A shower frame meets a tiled wall that is seldom true. This upright piece stands on the wall and lets a frame profile slide in and out to take up the error. Distances count from the wall's face.

1. The sliding profile is 32.6 mm wide, 33 mm deep and straight-sided. The frame is 2,000 mm high.
2. The profile's back stands 7 to 26.5 mm from the wall. Its front face must stay uncovered at every setting.
3. The fitter must be able to lock it from inside the shower, with hand tools, once the door is aligned.
4. The wall takes 6 mm plugs.
5. A door forced against its stop twists the profile with 45 N m about the vertical.
6. Wet, soapy and in full view.
7. 40,000 a year.

One section over the full height suits an extrusion: a U in 6063 aluminium, polished and anodised against soap. It is 37.2 mm wide with side walls and back of 2 mm, which leaves 0.3 mm of play on each side of the profile. The depth is 40 mm, flush with the profile's front when that is furthest in. Furthest out, 13.5 mm still overlaps.

Four 4.5 mm holes, 540 mm apart, take the wall screws. Two 3.8 mm holes in one side wall, 150 mm from the ends, pass 3.5 mm tapping screws for locking.

The twist is 23 N mm per mm of height. At the middle setting, with 23.5 mm of overlap, it would bend a 1.4 mm side wall to 23 / 23.5 x 38.6 x 6 / 1.4² = 115 MPa, against a yield of 170. Furthest out such a wall would reach about 200 MPa and give way, so the side walls and back are 2 mm thick. The stress furthest out is then 23 / 13.5 x 38 x 6 / 2² = 97 MPa, at the cost of 0.37 kg more metal in every channel.

The designer of the cap that closes the channel's top is asked to widen it from 36 to 37.2 mm, and to start its plug 2.3 mm from the wall instead of 1.7, with the plug's far side left at 7.7 mm.

CAD program (FreeCAD, mm):

```python
"""Wall channel."""

import FreeCAD as App
import Part
from FreeCAD import Vector

TRAY_L = 1200
HEIGHT = 2000
PROFILE_W = 37.2
CHANNEL_D = 40
WALL = 2  # side walls and back; 1.4 would yield under the door's twist with the profile furthest out
EDGE_R = 0.5
POST_WALL = 3  # depth of the cut for each lock hole, enough to pass through WALL
WALL_Z, WALL_HOLE = (190, 730, 1270, 1810), 4.5
RIGHT_X = 1136
SMALL_CLEAR = 3.8
LOCK_X, LOCK_Z = 31, [HEIGHT / 2 + side * 850 for side in (-1, 1)]
CHANNEL_LOCK = TRAY_L - RIGHT_X - LOCK_X


def lock_holes(x, y, diameter):
    """Holes for the locking screws through the one wall whose outside lies at y."""
    inward = Vector(0, -1 if y > 0 else 1, 0)
    return [Part.makeCylinder(diameter / 2, POST_WALL, Vector(x, y, z), inward) for z in LOCK_Z]


def channel_section():
    outer, inner = PROFILE_W / 2, PROFILE_W / 2 - WALL
    points = [
        (0, -outer),
        (CHANNEL_D, -outer),
        (CHANNEL_D, -inner),
        (WALL, -inner),
        (WALL, inner),
        (CHANNEL_D, inner),
        (CHANNEL_D, outer),
        (0, outer),
    ]
    return Part.Face(Part.makePolygon([Vector(x, y, 0) for x, y in points + points[:1]]))


wall_holes = [
    Part.makeCylinder(WALL_HOLE / 2, CHANNEL_D, Vector(0, 0, z), Vector(1, 0, 0))
    for z in WALL_Z
]

channel = channel_section().extrude(Vector(0, 0, HEIGHT))
upright_edges = [edge for edge in channel.Edges if edge.BoundBox.ZLength > HEIGHT / 2]
channel = channel.makeFillet(EDGE_R, upright_edges)
channel = channel.cut(wall_holes + lock_holes(CHANNEL_LOCK, -PROFILE_W / 2, SMALL_CLEAR))

result = channel
Part.show(result)
```
